This pinion turns the platform of a ride-on camera crane. It meshes with an internal ring gear of module 3, 144 teeth and 20 deg pressure angle, whose teeth are 60 mm tall; the two axes stand 189 mm apart. It sits on an oil motor's shaft, 25 mm in diameter, with an 8 mm key whose top lies 15.6 mm from the axis. From the shaft's shoulder, which is 5 mm above the lower edge of the ring's teeth, there are 50 mm to a 30 mm end washer. The platform needs up to 2,050 N m, in both directions and with frequent reversals, and the mesh must run with slight play. It works greased and indoors. One is needed a year.

The centre distance fixes the tooth count: 144 − 2 × 189 / 3 = 18 teeth, which gives 8:1. The ring's pitch radius is 216 mm, so the teeth carry 2,050 / 0.216 = 9.5 kN.

I use the whole 50 mm seat as face width. It lies within the ring's 60 mm, and the end washer clamps it without a separate hub. Root bending is then 9,500 / (50 × 3 × 0.31) = 204 MPa. That repeats at every reversal, so the steel is 42CrMo4 and not mild steel.

The blank is turned, the keyway broached and the teeth hobbed. Each tooth is 0.25 mm thinner at the pitch circle, which gives the mesh its play. The keyway lies under a tooth, and about 7 mm of metal remains between its corners and the tooth roots.

The model, in CadQuery:

```python
"""Slew pinion."""

import math
import cadquery as cq

MODULE = 3
PINION_TEETH = 18
BACKLASH = 0.25
MOTOR_SHAFT = 25
MOTOR_SEAT = 50
MOTOR_KEY = 8
MOTOR_KEY_TOP = 15.8


def sin(degrees):
    return math.sin(math.radians(degrees))


def cos(degrees):
    return math.cos(math.radians(degrees))


def polar(radius, angle, centre=(0, 0)):
    return centre[0] + radius * cos(angle), centre[1] + radius * sin(angle)


def keyed_bore(diameter, key, top, z):
    plane = cq.Workplane("XY", origin=(0, 0, z[0] - 1))
    length = z[1] - z[0] + 2
    keyway = plane.box(top, key, length, centered=(False, True, False))
    return plane.circle(diameter / 2).extrude(length).union(keyway)


def involute(teeth, radii, thin):
    """(radius, half angle) up the flank of a 20 degree tooth that is thinner by so much at the pitch circle."""
    pitch = MODULE * teeth / 2
    base = pitch * cos(20)
    unwound = lambda r: math.tan(a := math.acos(min(base / r, 1))) - a
    return [(r, math.degrees((math.pi * MODULE / 2 - thin) / (2 * pitch) + unwound(pitch) - unwound(r))) for r in radii]


def toothed(teeth, flank):
    """A wheel with a tooth on +x."""
    wheel = cq.Workplane("XY").moveTo(*polar(flank[0][0], -flank[0][1]))
    for k in range(teeth):
        middle = 360 * k / teeth
        up, down = [polar(r, middle - a) for r, a in flank], [polar(r, middle + a) for r, a in flank[::-1]]
        after = polar(flank[0][0], middle + 360 / teeth - flank[0][1])
        wheel = (
            wheel.spline(up[1:], includeCurrent=True)
            .threePointArc(polar(flank[-1][0], middle), down[0])
            .spline(down[1:], includeCurrent=True)
            .threePointArc(polar(flank[0][0], middle + 180 / teeth), after)
        )
    return wheel.close()


pitch = MODULE * PINION_TEETH / 2
flank = involute(PINION_TEETH, [pitch + MODULE * f for f in (-1.25, -0.85, -0.5, -0.25, 0, 0.35, 0.7, 1)], BACKLASH)
pinion = (
    toothed(PINION_TEETH, flank)
    .extrude(MOTOR_SEAT)
    .cut(keyed_bore(MOTOR_SHAFT, MOTOR_KEY, MOTOR_KEY_TOP, (0, MOTOR_SEAT)))
)

result = pinion
```
